At the end of each arm of a toy quadcopter, a motor and a bearing tower stand side by side through the deck. They need a closed cover. Origin: the rotor's axis at the deck's seat, x outward.

- Motor: 8.5 mm across, axis at x = -9.78, top at 7.6 mm. A sleeve grips it; the cover must keep it from creeping up.
- Two 0.7 mm leads leave the motor's top and must pass over its rim and down the side facing the rotor.
- Tower: 5.8 mm across, top at 5.2 mm. A turning flange, 4.6 mm across, rises from it.
- The propeller's hub, 3.3 mm in radius, turns from 7.0 mm up; the blades pass above 10 mm.
- Fixing: a 1.7 mm screw at x = 10.7, under a guard whose underside is at 1.2 mm and which leaves a radius of 5.75 mm free.
- 480,000 a year.

Two heights are needed: the hub turns low over the tower, and the motor stands taller. So the cover has a lower step at 6.5 mm, 0.5 mm under the hub, and a higher part over the motor at 9.2 mm. That part's side also stays 0.5 mm off the hub.

It is an ABS moulding with 1.15 mm walls. The roof's inside lies 0.45 mm above the motor, and two pads reach down from it to the motor's rim and hold it. The leads are thicker than that gap. They get a groove 1.6 mm wide, 0.35 mm deep in the roof and 0.3 mm deep down the inner side, enough for two side by side.

The turning flange passes through a 5.5 mm hole in the lower step. Toward the tip, a lug 1.2 mm thick fills the height under the guard, with a 1.9 mm hole for the screw. One screw thus holds guard and cover.

CAD program (build123d, mm):

```python
"""Motor cover. Covers motor, leads and tower, and holds the motor down on its seat; the rotor's shaft passes through its lower step.
Heights count from the floor under the craft: the deck's seat, the brief's zero, is at z = 53.8."""

import math
from build123d import *

CASE_WALL = 1.15
COLLAR_Z = 55
TIP_SCREW_X = 10.7
COVER_R, PLINTH_Z, COVER_STEP_Z, COVER_TOP_Z = 5.55, 53.8, 60.3, 63
LEAD_GROOVE, LEAD_ROOM = (1.6, 0.35), 0.5  # the motor's leads run down between motor and tower: their groove's width and depth, and how far the cover stands off for them
MODULE = 0.3
PINION_TEETH = 9
GEAR_TEETH = 56
MESH_PLAY = 0.03
MOTOR_X = -MODULE * (PINION_TEETH + GEAR_TEETH) / 2 - MESH_PLAY
MOTOR_D = 8.5
MOTOR_L = 16
MOTOR_Z = 45.4
GUARD_CLEAR_D = 1.9


def slope(degrees):
    return math.tan(math.radians(degrees))


def post(x, y, z0, z1, d, draft=0.6):
    """A round of diameter d at z1 that widens toward z0 by its draft."""
    foot = Plane((x, y, z0), x_dir=(1, 0, 0), z_dir=(0, 0, z1 - z0))
    return Solid.make_cone(d / 2 + abs(z1 - z0) * slope(draft), d / 2, abs(z1 - z0), foot) if draft else Solid.make_cylinder(d / 2, abs(z1 - z0), foot)


def rib(x0, x1, y0, y1, z0, z1, draft=0.6):
    """A block of that plan at z1 that widens toward z0 by its draft."""
    x0, x1, y0, y1 = *sorted((x0, x1)), *sorted((y0, y1))
    plan = lambda z, e: Wire.make_polygon([(x0 - e, y0 - e, z), (x1 + e, y0 - e, z), (x1 + e, y1 + e, z), (x0 - e, y1 + e, z)])
    if not draft:
        return Solid.make_box(x1 - x0, y1 - y0, abs(z1 - z0), Plane((x0, y0, min(z0, z1))))
    return Solid.make_loft([plan(z0, abs(z1 - z0) * slope(draft)), plan(z1, 0)], ruled=True)


def box(x0, x1, y0, y1, z0, z1):
    return rib(x0, x1, y0, y1, z0, z1, 0)


def oval(x, y, z0, z1, length, width, draft=0.6, angle=0):
    """A round-ended block of that size at z1 that widens toward z0 by its draft."""
    grow = 2 * abs(z1 - z0) * slope(draft)
    with BuildPart() as part:
        with BuildSketch(Plane((x, y, z0), x_dir=(1, 0, 0), z_dir=(0, 0, z1 - z0))):
            SlotOverall(length + grow, width + grow, rotation=math.copysign(1, z1 - z0) * angle)
        extrude(amount=abs(z1 - z0), taper=draft)
    return part.part.solid()


def cover_body(wall):
    """The motor cover's outside, or with wall the room in it."""
    with BuildPart() as body:
        add(oval(MOTOR_X / 2, 0, PLINTH_Z, COVER_STEP_Z - wall, 2 * (COVER_R - wall) - MOTOR_X, 2 * (COVER_R - wall)))
        add(oval(MOTOR_X + LEAD_ROOM / 2, 0, COVER_STEP_Z - 2, COVER_TOP_Z - wall, 2 * (COVER_R - wall) - 0.2 + LEAD_ROOM, 2 * (COVER_R - wall) - 0.2))
        if not wall:
            fillet(body.edges().group_by(Axis.Z)[-1], 0.7)
    return body.part


def lead_groove():
    """Inside the cover, the leads' way over the motor's rim and down its side toward the tower."""
    (wide, deep), side = LEAD_GROOVE, MOTOR_X + LEAD_ROOM + COVER_R - CASE_WALL - 0.15
    return rib(MOTOR_X + 1, side + deep, -wide / 2, wide / 2, COVER_STEP_Z - 2, COVER_TOP_Z - CASE_WALL + deep)


with BuildPart() as cover:
    add(cover_body(0))
    add(oval(TIP_SCREW_X - 2.5, 0, PLINTH_Z, COLLAR_Z, 9.4, 4.4, 0))  # lug under the guard's screw
    add(cover_body(CASE_WALL), mode=Mode.SUBTRACT)
    add([box(MOTOR_X - 1, MOTOR_X + 1, s * (MOTOR_D / 2 - 1), s * (COVER_R - 0.8), MOTOR_Z + MOTOR_L, COVER_TOP_Z - 0.8) for s in (-1, 1)])  # pads on the motor's rim
    add([post(0, 0, PLINTH_Z, COVER_STEP_Z, 5.5, 0), post(TIP_SCREW_X, 0, PLINTH_Z, COLLAR_Z, GUARD_CLEAR_D, 0)], mode=Mode.SUBTRACT)
    add(lead_groove(), mode=Mode.SUBTRACT)

result = cover.part
```
